A rotary mower's blades can throw stones forward under the steel front wall of its deck. This part closes the gap below that wall and still lets grass pass under it.

Heights are measured down from the deck's top.

- The wall is an arc of 600 mm outside radius over 92°, and reaches from 3 to 75 mm down.
- It has twenty 9 mm holes, 4.5° apart and centred on the arc, 13 mm down.
- A steel strip, 26 mm high from the deck's top, will press the part's upper edge against the wall.
- The deck's top stands between 95 and 215 mm above the ground, depending on the cutting height.
- The part must yield to humps and tufts one place at a time, and spring back.
- Sun, rain, cold and petrol-engine heat nearby.
- 50 a year.

It has to bend with every tuft and stop small stones, so I use 6 mm EPDM belting, which also stands up to sun and rain. It is cut flat, about 958 mm long, and laid round the wall. No mould is worth paying for at 50 a year.

A depth of 90 mm puts the hem 15 mm below the steel. At the lowest setting it hangs 5 mm above the ground. At the highest it hangs 125 mm above it, so there the skirt alone doesn't close the gap, and stones can fly out forward under it. A skirt long enough for that setting would drag about 110 mm of rubber at the lowest. So I ask the bumper's designer for a second slit flap of the same belting, which doesn't rise with the deck. It hangs from a steel hoop under the bumper's arms, is 340 mm high, and ends 10 mm above the ground at every setting. It follows the skirt's arc at 640 mm inside radius, 34 mm ahead of the skirt, and is 890 mm wide. Its ends then lie 5 mm from the side plates of the track frames, at a place where the tracks touch the ground. A straight flap under the bumper would let stones out at both ends, below the tracks' rising fronts. The blades mustn't run until this second flap is fitted.

Six slits, 3 mm wide, divide it into seven flaps of about 135 mm, so a hump lifts one flap and the others stay down. The slits are 58 mm high and end 6 mm below the clamping strip, which leaves an unbroken band under the bolts.

The twenty 9 mm holes match the wall's. The part covers 91°, half a degree less than the wall at each end.

The model, in OpenSCAD:

```openscad
// Skirt.

$fn = 96;

CLEAR_8 = 9;  // clearance hole, ISO 273
DECK_R = 600;
SKIRT_T = 6;
SKIRT_DEEP = 90;
SKIRT_SWEEP = 91;
STRIP_DEEP = 26;
FLAPS = 7;
SLIT = 3;
SLIT_DEEP = 58;
SKIRT_BOLTS = 20;
SKIRT_STEP = 4.5;
SKIRT_ANGLES = [for (k = [0 : SKIRT_BOLTS - 1]) (k - (SKIRT_BOLTS - 1) / 2) * SKIRT_STEP];
SLIT_ANGLES = [for (k = [1 : FLAPS - 1]) (k / FLAPS - 0.5) * SKIRT_SWEEP];


// A rolled strip, its sweep centred on the deck's front.
module hoop(inner, t, top, deep, sweep) {
    rotate([0, 0, -90 - sweep / 2])
        rotate_extrude(angle = sweep, $fn = 720)
            translate([inner, top - deep])
                square([t, deep]);
}

// A place on the deck's front arc, with -y pointing outward.
module radial(angle, r, z = -STRIP_DEEP / 2) {
    rotate([0, 0, angle])
        translate([0, -r, z])
            children();
}

module skirt() {
    difference() {
        hoop(DECK_R, SKIRT_T, 0, SKIRT_DEEP, SKIRT_SWEEP);
        for (a = SKIRT_ANGLES)
            radial(a, DECK_R)
                rotate([90, 0, 0])
                    cylinder(h = 30, d = CLEAR_8, center = true);
        for (a = SLIT_ANGLES)
            radial(a, DECK_R, -SKIRT_DEEP)
                cube([SLIT, 30, 2 * SLIT_DEEP], center = true);
    }
}

skirt();
```
